One half of a pole housing for a 160 A, 690 V fuse switch, 80,000 a year; measure x from the back plate, y from the cross shaft, z from the seam, with the next pole at z 18 (6 mm spigots at x 36, y ±27). At both ±y it holds 20 x 2.5 mm copper angles (legs at x 22.5, y 51 to 78.2, and x 62.5, y 30.25 to 53.5; feet at y 51), an M8 nut at y 70, 1.2 mm arc plates at y 42.6, 45.4 and 48.2, a sliding carrier 9 x 20 mm at x 36, moved by a link whose 4 mm outer pin reaches z 15 and runs from y 16.8 to 28, and vent hoods, 11.5 x 5 mm, from x 28.5, y 41. It also takes a 14 mm journal at x 36, M5 rods at x 52.5, y ±36 (8.2 mm bores, 12.3 deep, opposite), a lever bored 4.2 at x 62.8, y 33.2, that reaches back to the upper pin, a cover hinged at x 97, y -52.5 by 2.4 mm slots and latched above, and a 30 mm wide fuse before x 65; arc gas leaves backward.

The half must insulate, resist arc heat and locate many loose pieces, so it is injection moulded in flame-retardant PA6-GF30. The mould opens at the seam, and nearly every slot opens there too. Main walls are 2.5 mm with 1° draft.

- **Width:** the middle is 18 mm deep outside and 15.5 inside, so two halves clear the 30 mm fuse. Beyond y ±41 it narrows to 12.7 mm, which leaves room for hoods and cover ears.
- **Seats:** ribs start 7.8 mm from the seam. They hold the outer 2.2 mm of each copper edge and guide the carrier with 0.2 mm play a side. Above the shaft, the lever's room takes away the front guide up to y 35 and the track of the link's pin, so there the other half's track alone steers the pin.
- **Rods:** sleeves run 12 mm past the seam into the other half, so no straight gap leads from live metal to a rod.
- **Gas:** ports behind the arc plates open into a pocket, then toward the back.
- **Hinge:** 4.5 mm pivots have flats 2.8 mm apart. The cover's 2.4 mm slots snap over them and stay on.

The part in CadQuery (millimetres):

```python
"""Pole left."""

import cadquery as cq
from math import radians, sqrt, tan

PITCH = 36
HEIGHT = 162
WALL, DRAFT, COVE = 2.5, 1, 1
SIDE, NECK = PITCH / 2, 12.7  # half widths of a pole at its middle and at its ends
FOOT, BACK, FLOOR, FRONT = 5, 10.5, 65, 105  # depths: flanks, back of the chamber, floor and rim of the fuse bay
WAIST, SHOULDER, ROOF, TOWER = 18.5, 41, 57, 77.5  # heights of the steps in a pole
TOWER_STEP, TOWER_FACE = 16.5, 24.5  # the terminal stands proud of this face, so that a lug lies on copper alone
DECK, DECK_GROOVES = 56.5, (35.5, 41.5)  # the low part of the roof, before the terminal
LAND, LAND_X, LAND_END = 59, 50, 86  # its raised part; the lower one ends short of the open cover
NOTCH_XS, NOTCH_W, NOTCH_Z = (55, 71.5, 81.5), 4, 7.3  # notches in its sides, for a terminal shroud
KEYHOLE_X, KEYHOLE_D, KEYHOLE_END = 97.5, 5.4, 84
SHAFT_X = 36
ROD_X = 52.5
ROD_Y = 36
ROD_D = 5
TUBE_L = 12  # a tube round each rod reaches so far over the seam, for creepage
SPIGOT_Y, SPIGOT_D = 27, 6
EXHAUST_YS = (24, 30), (41.5, 50)  # ports from the switch chamber to the cooling pocket behind it
BULKHEAD = 55  # shuts the switch chamber over the tail
PAD = 7.8  # guides and seats begin this far from the seam
NUTS = {5: (8, 4.7), 8: (13, 6.8)}  # ISO 4032: across flats, height
BAR_W, BAR_T, BAR_R = 20, 2.5, 2
TERMINAL_X = 22.5
TERMINAL_TOP = 78.2
BOLT_Y = 70
BOLT_FLOOR = 8  # the pocket takes an M8 x 20, and keeps it this far from the back plate
CONTACT_Y = 51
SPLITTER_X, SPLITTER_L, SPLITTER_T, SPLITTER_YS = 21, 9, 1.2, (42.6, 45.4, 48.2)  # a stack to each side of the bridges
VENT_X = 28.5
VENT_L = 11.5
VENT_H = 5
VENT_WEDGE = 15
CLIP_Y = 28.25
FLOOR_END = CLIP_Y - 0.25
JOURNAL_D = 14
TRACK = 4.7
CARRIER_T = 9
LEVER_X = 62.8
LEVER_Y = 33.2
LEVER_POST = 4
PIVOT_X = 97
PIVOT_Y = 52.5
PIVOT_D = 4.5
PIVOT_FLATS = 2.8
EAR_T = 1.8
BARB_X = 102.4


def span(z0, z1, *areas, lean=DRAFT):
    """Blocks over rectangles (x0, x1, y0, y1) at z0 that narrow toward z1, or widen if lean is negative."""
    height = abs(z1 - z0)
    grow = 0
    if lean < 0:  # drawn from the wide end
        grow = height * tan(radians(-lean))
        z0, z1 = z1, z0
    blocks = cq.Workplane()
    for x0, x1, y0, y1 in areas:
        plane = cq.Plane(((x0 + x1) / 2, (y0 + y1) / 2, z0), (1, 0, 0), (0, 0, z1 - z0))
        blocks.add(
            cq.Workplane(plane)
            .rect(x1 - x0 + 2 * grow, y1 - y0 + 2 * grow)
            .extrude(height, taper=abs(lean))
        )
    return blocks


def twin(z0, z1, *areas, lean=DRAFT):
    """The same, above and below the middle."""
    mirrored = [(x0, x1, -y1, -y0) for x0, x1, y0, y1 in areas]
    return span(z0, z1, *areas, *mirrored, lean=lean)


def both(x, y):
    return [(x, y), (x, -y)]


def post(points, d, z0, z1, lean=DRAFT):
    """A round boss or cored hole that has the diameter d at z0 and narrows toward z1."""
    height = abs(z1 - z0)
    cone = cq.Solid.makeCone(
        d / 2,
        d / 2 - height * tan(radians(lean)),
        height,
        cq.Vector(0, 0, z0),
        cq.Vector(0, 0, z1 - z0),
    )
    return cq.Workplane().pushPoints(points).eachpoint(lambda loc: cone.moved(loc))


def pocket(x0, x1, half, depth):
    """The room in a half shell, rounded where its walls meet its floor."""
    return span(0, depth, (x0, x1, -half, half)).edges(">Z").fillet(COVE)


def pole_body():
    """The outside of a left pole half, solid."""
    flank = (
        cq.Sketch()
        .polygon([
            (BACK, -WAIST), (FOOT, -WAIST), (FOOT, -SHOULDER), (FRONT, -SHOULDER),
            (FRONT, -9), (100, -5), (72, -5), (72, 5), (100, 5), (FRONT, 9),
            (FRONT, SHOULDER), (FOOT, SHOULDER), (FOOT, WAIST), (BACK, WAIST), (BACK, -WAIST),
        ])
        .vertices(cq.selectors.BoxSelector((71, -6, -1), (101, 6, 1)))
        .fillet(1.5)
    )
    upper_neck = (
        cq.Sketch()
        .polygon([
            (0, WAIST), (FRONT, WAIST),
            (FRONT, SHOULDER), (85, SHOULDER), (85, 47), (FRONT, 47),  # air slot
            (FRONT, LAND), (LAND_X, LAND), (LAND_X, DECK), (TOWER_FACE, DECK),
            (TOWER_FACE, HEIGHT / 2), (TOWER_STEP, HEIGHT / 2), (TOWER_STEP, TOWER), (0, TOWER), (0, WAIST),
        ])
        .vertices(">Y")
        .fillet(0.8)
    )
    lower_neck = (
        cq.Sketch()
        .polygon([
            (0, -WAIST), (0, -TOWER), (TOWER_STEP, -TOWER), (TOWER_STEP, -HEIGHT / 2), (TOWER_FACE, -HEIGHT / 2),
            (TOWER_FACE, -DECK), (LAND_X, -DECK), (LAND_X, -LAND), (LAND_END, -LAND), (LAND_END, -ROOF), (FRONT, -ROOF),
            (FRONT, -47), (85, -47), (85, -SHOULDER), (FRONT, -SHOULDER),  # air slot
            (FRONT, -WAIST), (0, -WAIST),
        ])
        .vertices("<Y")
        .fillet(0.8)
        .reset()
        .vertices(cq.selectors.NearestToPointSelector((FRONT, -ROOF, 0)))
        .fillet(3.5)
    )
    body = (
        cq.Workplane()
        .placeSketch(flank)
        .extrude(SIDE, taper=DRAFT)
        .union(cq.Workplane().placeSketch(upper_neck, lower_neck).extrude(NECK, taper=DRAFT))
    )
    notches = [(x - NOTCH_W / 2, x + NOTCH_W / 2, DECK, LAND + 1) for x in NOTCH_XS]
    body = body.cut(twin(NOTCH_Z, NOTCH_Z + NECK, *notches, lean=-DRAFT))
    # chamfers of the towers
    body = body.cut(
        cq.Workplane("YZ")
        .pushPoints([(TOWER, NECK), (-TOWER, NECK)])
        .polygon(4, 3.6 * sqrt(2))
        .extrude(TOWER_STEP - 0.5)
    )
    # grooves of the towers and below the front notch, dimples
    body = body.cut(
        twin(
            NECK,
            NECK - 1,
            (4.5, 7, SHOULDER + 1, TOWER),
            (11, 13.5, SHOULDER + 1, TOWER),
            (NOTCH_XS[-1] - 1.5, NOTCH_XS[-1] + 1.5, DECK - 3, DECK),
            lean=0,
        )
    )
    body = body.cut(cq.Workplane(origin=(0, 0, NECK)).pushPoints(both(69, 47)).circle(2).extrude(-1))
    body = body.cut(post(both(69.5, 15), 8, SIDE, SIDE - 1.2, 15))
    # pivots: held out level, the cover snaps on over the flats of the lower one
    pivot = cq.Sketch().circle(PIVOT_D / 2).rect(PIVOT_D + 1, PIVOT_FLATS, mode="i")
    return body.union(
        cq.Workplane(origin=(0, 0, NECK))
        .pushPoints(both(PIVOT_X, PIVOT_Y))
        .placeSketch(pivot)
        .extrude(EAR_T + 0.3)
    )


def pole_room():
    """Wide between the flanks, narrow in the necks, and open to the front."""
    return pocket(BACK + WALL, FRONT + 5, SHOULDER - WALL, SIDE - WALL).union(
        pocket(BACK + WALL, FRONT + 5, ROOF - WALL, NECK - WALL)
    )


def pole_shell():
    """What both halves share."""
    inner, face, lane, mouth = ROOF - WALL, TERMINAL_X + BAR_T, CARRIER_T / 2 + 0.2, SPLITTER_X - SPLITTER_L
    body = pole_body()

    ribs = twin(
        PAD,
        SIDE - 2,
        # guides of the carrier
        (SHAFT_X - lane - 2, SHAFT_X - lane, 15.2, CONTACT_Y - 0.1),
        (SHAFT_X + lane, SHAFT_X + lane + 2, 15.2, CONTACT_Y - 0.1),
        # seats of the tail
        (SHAFT_X + lane, FLOOR - 4, CONTACT_Y - 2.1, CONTACT_Y - 0.1),
        (SHAFT_X + lane, SHAFT_X + 9, CONTACT_Y + BAR_T + 0.1, inner + 1),
        (FLOOR + 0.2, FLOOR + 2.2, SHOULDER - 2, inner + 1),
        # seats of the terminal
        (face + BAR_R + 0.2, SHAFT_X - lane, CONTACT_Y + BAR_T + 0.1, inner + 1),
        (TERMINAL_X - 2.1, TERMINAL_X - 0.1, CONTACT_Y - 1, inner + 1),
        # combs for the splitters
        (BACK + 1, SHAFT_X - mouth + 1.6, SHOULDER - WALL + 0.1, CONTACT_Y - 0.1),
        (SHAFT_X + mouth - 1.6, FLOOR - 4, SHOULDER - WALL + 0.1, CONTACT_Y - 0.1),
        lean=-DRAFT,
    ).combine()
    slots = [
        (x - 0.2, x + SPLITTER_L + 0.2, y - SPLITTER_T / 2 - 0.1, y + SPLITTER_T / 2 + 0.1)
        for x in (SHAFT_X - SPLITTER_X, SHAFT_X + mouth)
        for y in SPLITTER_YS
    ]
    ribs = ribs.cut(twin(PAD, SIDE - 2, *slots))
    # bearing, and the track of the link's outer pin
    ribs = ribs.union(post([(SHAFT_X, 0)], JOURNAL_D + 2 * WALL, NECK - WALL, SIDE - WALL + 1, -DRAFT))
    ribs = ribs.union(
        twin(
            NECK - WALL,
            SIDE - WALL + 1,
            (SHAFT_X - lane - 1, SHAFT_X - TRACK / 2, 15.2, SHOULDER - 2),
            (SHAFT_X + TRACK / 2, SHAFT_X + lane + 1, 15.2, SHOULDER - 2),
            lean=-DRAFT,
        )
    )
    # tubes round the tie rods
    ribs = ribs.union(post(both(ROD_X, ROD_Y), 10.2, 0, SIDE - 1, -DRAFT / 2))
    ribs = ribs.intersect(body)

    # switch chamber and fuse bay, the floor between them
    room = (
        pole_room()
        .cut(
            span(
                0,
                SIDE,
                (FLOOR - WALL, FLOOR, -FLOOR_END, FLOOR_END),
                (FLOOR - 2 * WALL, FLOOR - 1, -23, -17),  # shuts the floor's slot against arc gas
                lean=-DRAFT,
            )
        )
        .cut(
            twin(
                0,
                SIDE,
                (FLOOR - BAR_T - 2.7, FLOOR - BAR_T - 0.2, CLIP_Y - 3, CONTACT_Y - BAR_R - 0.2),
                (FLOOR - BAR_T - 1, FLOOR - 1, CLIP_Y - 3, FLOOR_END),
                (BULKHEAD, BULKHEAD + WALL, CONTACT_Y + BAR_T + 0.2, ROOF),
                lean=-DRAFT,
            )
        )
    )
    # roots of the floor
    room = room.edges(
        cq.selectors.BoxSelector((FLOOR - WALL - 1, -1, SIDE - WALL - 0.1), (FLOOR + 1, 5, SIDE))
    ).fillet(COVE)

    shell = body.cut(room)
    shell = shell.cut(twin(0, SIDE - WALL, (FOOT + WALL, BACK, WAIST + WALL, SHOULDER - WALL)))
    # the terminal's seat, room for its bolt
    seat = (
        twin(
            0,
            NECK - WALL,
            (TERMINAL_X - 0.25, face + 0.5, inner - 1.5, TERMINAL_TOP + 0.25),
            (TERMINAL_X - 0.25, face + BAR_R, inner - 1.5, inner),
            (BOLT_FLOOR, face + 0.5, BOLT_Y - 4.8, BOLT_Y + 4.8),
        )
        .combine()
        .cut(
            twin(  # centres the nut
                0,
                NECK - WALL,
                (TERMINAL_X - NUTS[8][1], TERMINAL_X - 0.25, BOLT_Y - 1, BOLT_Y + 1),
                lean=-DRAFT,
            )
        )
    )
    shell = shell.cut(seat)
    # cored pockets, the slot in the floor
    shell = shell.cut(
        twin(
            0,
            NECK - WALL,
            (WALL, BOLT_FLOOR - WALL, BOLT_Y - 4.8, BOLT_Y + 4.8),
            (WALL, TERMINAL_X - WALL, ROOF, 61.5),
            (WALL, BACK, WAIST + WALL, inner),
            (BULKHEAD + 2 * WALL, FLOOR - 0.5, inner - 1.5, LAND - WALL),
        )
    )
    shell = shell.cut(
        span(
            0,
            NECK - WALL,
            (FLOOR - 3, FLOOR + 1, -21, -19),
            (LAND_END, BARB_X + 0.2, inner - 1.5, LAND - WALL),  # the cover's barb catches in this one
        )
    )
    # the lands are cored between their notches
    shell = shell.cut(
        span(
            0,
            NOTCH_Z - WALL,
            (LAND_X + WALL, BULKHEAD, inner - 0.5, LAND - WALL),
            (LAND_X + WALL, BULKHEAD, WALL - LAND, 0.5 - inner),
            (BULKHEAD + WALL, LAND_END + 1, inner - 0.5, LAND - WALL),
            (BULKHEAD + WALL, LAND_END - WALL, WALL - LAND, 0.5 - inner),
        )
    )
    # a nick in the seam
    shell = shell.cut(twin(0, 0.8, (57, 61, LAND - 1, LAND + 1)))
    # pocket of the M8 nut, grooves in the roof
    shell = shell.cut(
        twin(
            0,
            7.7,
            (TERMINAL_X - NUTS[8][1] - 0.25, TERMINAL_X, BOLT_Y - 6.7, BOLT_Y + 6.7),
            *[(x - 1.5, x + 1.5, DECK - 0.7, DECK + 1) for x in DECK_GROOVES],
            # arc gas passes the splitters, cools in the pocket and leaves between the feet
            *[(BACK - 1, BACK + WALL + 1, y0, y1) for y0, y1 in EXHAUST_YS],
            (WALL + 1, BACK - 1, WAIST - 1, WAIST + WALL + 1),
        )
    )
    shell = shell.union(ribs)
    shell = shell.cut(post([(SHAFT_X, 0)], JOURNAL_D + 0.5, PAD, SIDE, DRAFT / 2))
    # keyholes for a test probe
    shell = shell.cut(
        cq.Workplane("XZ").center(KEYHOLE_X, 0).circle(KEYHOLE_D / 2).extrude(LAND + 1, both=True)
    )
    return shell.cut(span(-1, 1, (KEYHOLE_END, KEYHOLE_X, -LAND - 1, LAND + 1), lean=0))


half = (
    pole_shell()
    .union(post(both(ROD_X, ROD_Y), 8, 0, -TUBE_L, DRAFT / 2))
    .cut(post(both(ROD_X, ROD_Y), ROD_D + 0.8, -TUBE_L, SIDE, DRAFT / 2))
    .cut(post(both(SHAFT_X, SPIGOT_Y), SPIGOT_D + 0.2, SIDE, SIDE - 1.4, 5))
)
# arc vents
half = half.cut(twin(NECK, PAD, (VENT_X, VENT_X + VENT_L, SHOULDER, SHOULDER + VENT_H), lean=-VENT_WEDGE))
# room for the lock lever, and its post
half = half.cut(span(0, SIDE - WALL, (SHAFT_X - CARRIER_T / 2, SHAFT_X + 9, 12, 35)))
half = half.cut(
    cq.Workplane()
    .polyline([
        (FLOOR - 6, 23),
        (FLOOR - WALL, 23),
        (FLOOR - WALL, FLOOR_END),
        (FLOOR, FLOOR_END),
        (FLOOR, SHOULDER - WALL),
        (FLOOR - 6, SHOULDER - WALL),
    ])
    .close()
    .extrude(SIDE - WALL, taper=DRAFT)
)
half = half.union(post([(LEVER_X, LEVER_Y)], LEVER_POST, SIDE - WALL, BAR_W / 2 + 0.4, DRAFT / 2))

result = half
```
